We need the small gear that swivels a forklift's drive unit. It sits on a steering gear motor and turns a ring gear through 85° each way, reversing all day.

Datum: the shoulder on the motor shaft, shaft pointing down.

- Ring gear: module 3, 90 teeth, 20° pressure angle, 15 mm wide, lying 3 to 18 mm below the shoulder. Centre distance 162 mm, total backlash 0.3 mm.
- Shaft: 18 mm diameter with a 6 mm key to DIN 6885. This seat ends 19.5 mm below the shoulder, which is 25 mm in diameter.
- An M6 bolt with a 25 mm washer closes the shaft's end and must clamp the gear, not the shaft.

The motor gives 50 Nm. The gears run greased behind a cover. 300 a year.

The centre distance settles the teeth: 2 x 162 / 3 − 90 = 18, a ratio of 5:1. Eighteen is also just above the 17 at which 20° teeth begin to be undercut.

At a pitch radius of 27 mm, 50 Nm puts 1.85 kN on a tooth. Over the 15 mm of contact that bends it to about 134 MPa. The pinion's teeth meet five times as often as the ring's, so it gets the harder steel: 42CrMo4, hobbed, then hardened to 45 HRC.

I make it 20 mm long. It overlaps the ring by 3 mm above and 2 mm below, so height errors don't narrow the contact. It also stands 0.5 mm past the shaft's end, so the washer pulls it against the shoulder.

The keyway reaches 11.8 mm from the centre and lies under a tooth, where the wall is thickest. The bore is ground after hardening. Half of the backlash is taken off these teeth.

The part in CadQuery (millimetres):

```python
"""Pinion. z = 0 is its lower end, 20 mm below the motor shaft's shoulder, and z points up."""

from math import atan2, cos, degrees, radians, sin, tan
import cadquery as cq

MODULE = 3
PINION_TEETH = 18
BACKLASH = 0.3
PINION_BORE, PINION_T, KEY_W, KEY_TO = 18, 20, 6, 11.8  # keyway to DIN 6885


def polar(r, a):
    return r * cos(radians(a)), r * sin(radians(a))


def gear_outline(teeth):
    """Closed outline with involute teeth of 20 degrees, one of them on +x."""
    pitch_r, alpha = MODULE * teeth / 2, radians(20)
    base, root, tip = pitch_r * cos(alpha), pitch_r - 1.25 * MODULE, pitch_r + MODULE

    def half_angle(r):
        roll = max((r / base) ** 2 - 1, 0) ** 0.5
        return 90 / teeth + degrees(tan(alpha) - alpha - roll + atan2(roll, 1) - BACKLASH / 4 / pitch_r)

    start = max(base, root)
    radii = (start, (2 * start + tip) / 3, tip)
    outline = cq.Workplane("XY").moveTo(*polar(root, half_angle(root) - 360 / teeth))
    for k in range(teeth):
        a = 360 * k / teeth
        up, down = ([polar(r, a + s * half_angle(r)) for r in radii] for s in (-1, 1))
        foot, heel = polar(root, a - half_angle(root)), polar(root, a + half_angle(root))
        outline = outline.lineTo(*foot)
        if start > root:
            outline = outline.lineTo(*up[0])
        outline = outline.threePointArc(up[1], up[2]).lineTo(*down[2]).threePointArc(down[1], down[0])
        if start > root:
            outline = outline.lineTo(*heel)
    return outline.close()


bore = cq.Workplane("XY").circle(PINION_BORE / 2).extrude(PINION_T)
keyway = cq.Workplane("XY").box(KEY_TO, KEY_W, PINION_T, centered=(False, True, False))

result = gear_outline(PINION_TEETH).extrude(PINION_T).cut(bore).cut(keyway)
```
